Please design the last piece of a six-axis arm, the one to which customers screw their tools. One per arm, 50 a year.

Its tool side must follow ISO 9409-1-50-4-M6: four M6 on a 50 mm circle, a 31.5 mm recess, a 63 mm face and a 6 mm dowel hole. We press a 6 × 12 mm pin into that hole, and half of it stands out.

On the arm's side, with z = 0 at the seam, the wrist ends in a 59.92 mm spigot 8 mm long and a shoulder 68 mm across. The spigot has six radial M3 threads 3.9 mm from the seam. A rubber band 9.5 mm wide covers that joint, lying on a 68 mm seat; 9 mm of it are on this piece's side of the seam.

A panel socket and a push button, each M8 × 1 with 7 mm of thread, must be reachable from the side, 40° apart. A loose coil of data lead about 40 mm across needs room behind them. Keep the tool within 55 mm of the seam, because length costs wrist torque.

The load is 5 kg, with up to 35 N m from the wrist.

A round cup does the whole job: the standard face is its floor, and the lead's coil lies inside. It is turned from 6061, which is light at the arm's end, then drilled in a jig and painted black.

It is 46 mm long. The floor is 16 mm thick, so the M6 threads can be 10 mm deep without breaking through into the cup; under the 31.5 mm recess 10 mm remain. Behind it the inside is 59 mm wide, ample for the coil.

The outside is 72 mm, which gives a wall of 6.5 mm. Socket and button screw into that wall at mid-length, clear of the floor and of the band.

At the open end a 60 mm bore takes the wrist's spigot. Six countersunk M3 screws hold it; at 35 N m each carries 35 / (6 × 0.03) = 194 N. Their heads lie below the 68 mm seat, so the rubber band covers them.

CAD program (build123d, mm):

```python
"""Tool flange."""

import math
from collections import namedtuple
from functools import cache
from build123d import *

TOOL_LENGTH = 46
Coupling = namedtuple("Coupling", "name outside seat spigot deep band screws m length at")
WRIST = Coupling("Wrist", outside=71, seat=68, spigot=60, deep=8, band=9, screws=6, m=3, length=10, at=3.9)
TOOL_D, TOOL_FACE_D, TOOL_PCD, TOOL_RECESS, TOOL_PIN, TOOL_PIN_DEPTH, TOOL_SOCKET_Z = 72, 63, 50, 31.5, 6, 7, -23  # ISO 9409-1-50-4-M6
PITCH = {2: 0.4, 3: 0.5, 4: 0.7, 5: 0.8, 6: 1, 8: 1.25, 16: 2}
CLEAR = {2: 2.4, 3: 3.4, 4: 4.5, 5: 5.5, 6: 6.6, 8: 9}
SUNK_HEAD = 2.24  # ISO 10642 head, in diameters
DOWEL_FIT = 0.02
UP, DOWN = (0, 0, 1), (0, 0, -1)


def aim(point, way, x=None):
    """A place whose z points along way: out of a hole, or toward a screw's head."""
    return Location(Plane(origin=point, z_dir=way, x_dir=x))


def polar(radius, angle):
    return radius * math.cos(math.radians(angle)), radius * math.sin(math.radians(angle))


def bolt_circle(pcd, count, z, way=UP, start=0):
    return [aim((*polar(pcd / 2, start + 360 * k / count), z), way) for k in range(count)]


def radial(d, count, z, start=0):
    return [aim((*polar(d / 2, start + 360 * k / count), z), (*polar(1, start + 360 * k / count), 0)) for k in range(count)]


def chamfered(points):
    """An outline in which a third number breaks that corner by so much."""
    out = []
    for before, here, after in zip([points[-1], *points], points, [*points[1:], points[0]]):
        if len(here) == 2:
            out.append(here)
            continue
        for other in (before, after):
            share = here[2] / math.dist(here[:2], other[:2])
            out.append((here[0] + (other[0] - here[0]) * share, here[1] + (other[1] - here[1]) * share))
    return out


def outline(points, plane=Plane.XY, radius=0):
    with BuildSketch(plane) as sketch:
        with BuildLine():
            Polyline(*chamfered(points), close=True)
        make_face()
        if radius:
            fillet(sketch.vertices(), radius)
    return sketch.sketch


def turned(profile):
    """The solid of a half section of radii and heights."""
    with BuildPart() as part:
        revolve(outline(profile, Plane.XZ), Axis.Z)
    return part.part


def sleeve(bore, outside, z0, z1, edge=0):
    corners = [(bore / 2, z0), (outside / 2, z0), (outside / 2, z1), (bore / 2, z1)]
    return [(*c, edge) if edge and c[0] else c for c in corners]


def core_size(m):
    return round(round((m - PITCH[m]) * 20) / 20, 2)


@cache
def bore(d, deep):
    return turned(sleeve(0, d, -deep, 0))


@cache
def tapped(m, deep):
    """A blind thread, with the drilled hole under it."""
    r, floor = core_size(m) / 2, deep + 3 * PITCH[m]
    return turned([(0, 0), (m / 2, 0), (m / 2, -deep), (r, -deep), (r, -floor), (0, -floor - 0.6 * r)])


@cache
def countersunk(m, deep, below=0):
    head, r = SUNK_HEAD * m / 2 + below, CLEAR[m] / 2
    return turned([(0, 0), (head, 0), (r, r - head), (r, -deep), (0, -deep)])


def drill(tool, places):
    with Locations(*places):
        add(tool, mode=Mode.SUBTRACT)


def coupling_screws(c, below=0):
    return radial(c.seat - 2 * below, c.screws, -c.at, 180 / c.screws)


def socket_profile(c):
    """The female half of a coupling, from the band's seat round the end face into the bore."""
    return [(c.seat / 2, -c.band), (c.seat / 2, 0), (c.spigot / 2, 0, 0.4), (c.spigot / 2, -c.deep - 0.5)]


def drill_socket(c, at=Location()):
    drill(countersunk(c.m, (c.seat - c.spigot) / 2 + 0.3, 0.2), [at * p for p in coupling_screws(c)])


def tool_flange_profile():
    face, floor = -TOOL_LENGTH, 16 - TOOL_LENGTH
    return [(0, face + 6), (TOOL_RECESS / 2, face + 6), (TOOL_RECESS / 2, face, 0.4), (TOOL_FACE_D / 2, face, 0.4), (TOOL_FACE_D / 2, face + 6), (TOOL_D / 2, face + 6, 1.5),
            (TOOL_D / 2, -WRIST.band, 0.6), *socket_profile(WRIST), (WRIST.spigot / 2 - 0.5, -WRIST.deep - 0.5), (WRIST.spigot / 2 - 0.5, floor), (0, floor)]


TOOL_SOCKET, TOOL_BUTTON = radial(TOOL_D, 1, TOOL_SOCKET_Z, 180)[0], radial(TOOL_D, 1, TOOL_SOCKET_Z, 140)[0]

with BuildPart() as flange:
    revolve(outline(tool_flange_profile(), Plane.XZ), Axis.Z)
    drill(tapped(6, 10), bolt_circle(TOOL_PCD, 4, -TOOL_LENGTH, DOWN, 45))
    drill(bore(TOOL_PIN - DOWEL_FIT, TOOL_PIN_DEPTH), bolt_circle(TOOL_PCD, 1, -TOOL_LENGTH, DOWN))
    drill(bore(8, 7), [TOOL_SOCKET, TOOL_BUTTON])  # M8 x 1
    drill_socket(WRIST)

result = flange.part
```
